- Holds the two taper bearings (25 × 47 × 15) of a steering kingpin under a wheel carrier.
- Datum: kingpin axis; z = 0 is 6 mm below the carrier's underside, up positive.
- Carrier: bore 58 mm, 42.7 mm deep; M5 threads at radius 48, 25° each side of the outward and the inward direction; an 8 mm hole at radius 46, outward.
- The bearings' outer ends lie at z = 8 and z = 39.75, with their wide ends apart. A 30 × 47 × 7 shaft seal closes the bottom.
- A leg turns below, its top at z = −6. An 8 mm pin on it, at radius 37, reaches up to z = 3.5. It points inward when the wheel is straight, and must be stopped at 103° each way against 45 N m.
- Loads: 1.29 kN upward; 1.5 kN sideways, 123 mm below z = 0.
- Spray from the wheel. 480 a year.

Both bearing cups and the seal are 47 mm outside, so one straight bore takes all three. A circlip in a groove between the cups replaces a shoulder. The bore is then turned right through in one chucking, with the 58 mm spigot that centres it in the carrier.

It is 6061-T6, 40 mm high, with a flange 106 mm across and 6 mm thick that is bolted up from below. M5 heads are 5 mm high and pass 1 mm above the turning leg.

The steering stop is an arc groove in the flange's underside, 8.4 mm wide and 4 mm deep, centred on the inward side. At 45 N m the pin presses on its end with 45 / 0.037 = 1.2 kN, about 56 MPa if its tip has a 0.8 mm chamfer.

The four bolts would also fit half a turn round, with the groove on the wrong side. A pin pressed into the flange at radius 46 finds the carrier's single hole and rules that out.

CAD program (CadQuery, mm):

```python
"""Bearing housing."""

import math
import cadquery as cq

HOUSING_Z, HOUSING_D, HOUSING_FLANGE, BOLT_R, BOLT_ANGLE = 223, 106, 6, 48, 25
STOP_R = 46
STOP_D = 8
LIMIT = 103
LIMIT_R = 37
LIMIT_GROOVE = (8.4, 4)
BARREL_D = 58
BARREL_H = 40
CUP_D = 47
TAPER_T = 15
CLIP_T = 1.75
CONE_Z = 231  # back of the lower bearing's cone
CLIP_Z = CONE_Z + TAPER_T
CLEAR = {3: 3.4, 4: 4.5, 5: 5.5, 6: 6.6}  # ISO 273 clearance holes
LEAD = 0.5  # lead-in chamfer
TIGHT, PIN_TIGHT = 0.02, 0.03  # interference on the diameter: bearing cups; the pin in the flange
CLIP_GROOVE = (CLIP_Z - HOUSING_Z - 0.05, CLIP_Z - HOUSING_Z + CLIP_T + 0.05, 49.5)  # DIN 472 groove for a 47 bore: from, to, diameter
CUP_SEAT = (CUP_D - TIGHT) / 2
BEARING_HOUSING = [(CUP_SEAT, 0, 0.8), (HOUSING_D / 2, 0, LEAD), (HOUSING_D / 2, HOUSING_FLANGE, LEAD), (BARREL_D / 2 - 0.02, HOUSING_FLANGE), (BARREL_D / 2 - 0.02, BARREL_H, 1), (CUP_SEAT, BARREL_H, 0.8),
                   (CUP_SEAT, CLIP_GROOVE[1]), (CLIP_GROOVE[2] / 2, CLIP_GROOVE[1]), (CLIP_GROOVE[2] / 2, CLIP_GROOVE[0]), (CUP_SEAT, CLIP_GROOVE[0])]


def chamfered(section):
    """The corner points of a turned section, with its chamfers drawn out."""
    points = []
    for before, here, after in zip(section[-1:] + section[:-1], section, section[1:] + section[:1]):
        for other in (before, after) if len(here) > 2 else ():
            share = here[2] / math.dist(here[:2], other[:2])
            points.append((here[0] + (other[0] - here[0]) * share, here[1] + (other[1] - here[1]) * share))
        if len(here) == 2:
            points.append(here)
    return points


def half_section(section):
    return cq.Workplane("XZ").polyline(chamfered(section)).close()


def ring(radius, count, start=0):
    return [(radius * math.cos(math.radians(start + k * 360 / count)), radius * math.sin(math.radians(start + k * 360 / count))) for k in range(count)]


HOUSING_BOLTS = ring(BOLT_R, 2, BOLT_ANGLE) + ring(BOLT_R, 2, -BOLT_ANGLE)


def limit_groove():
    outer, inner = LIMIT_R + LIMIT_GROOVE[0] / 2, LIMIT_R - LIMIT_GROOVE[0] / 2
    (outer_start,), (outer_end,) = ring(outer, 1, 180 - LIMIT), ring(outer, 1, 180 + LIMIT)
    (inner_start,), (inner_end,) = ring(inner, 1, 180 - LIMIT), ring(inner, 1, 180 + LIMIT)
    return (
        cq.Workplane("XY")
        .moveTo(*outer_start)
        .threePointArc((-outer, 0), outer_end)
        .tangentArcPoint(inner_end, relative=False)
        .threePointArc((-inner, 0), inner_start)
        .tangentArcPoint(outer_start, relative=False)
        .close()
    )


housing = (
    half_section(BEARING_HOUSING)
    .revolve(360, (0, 0, 0), (0, 1, 0))
    .cut(limit_groove().extrude(LIMIT_GROOVE[1]))
    .copyWorkplane(cq.Workplane("XY", origin=(0, 0, HOUSING_FLANGE)))
    .pushPoints(HOUSING_BOLTS)
    .hole(CLEAR[5])
    .pushPoints([(STOP_R, 0)])
    .hole(STOP_D - PIN_TIGHT)
)

result = housing
```
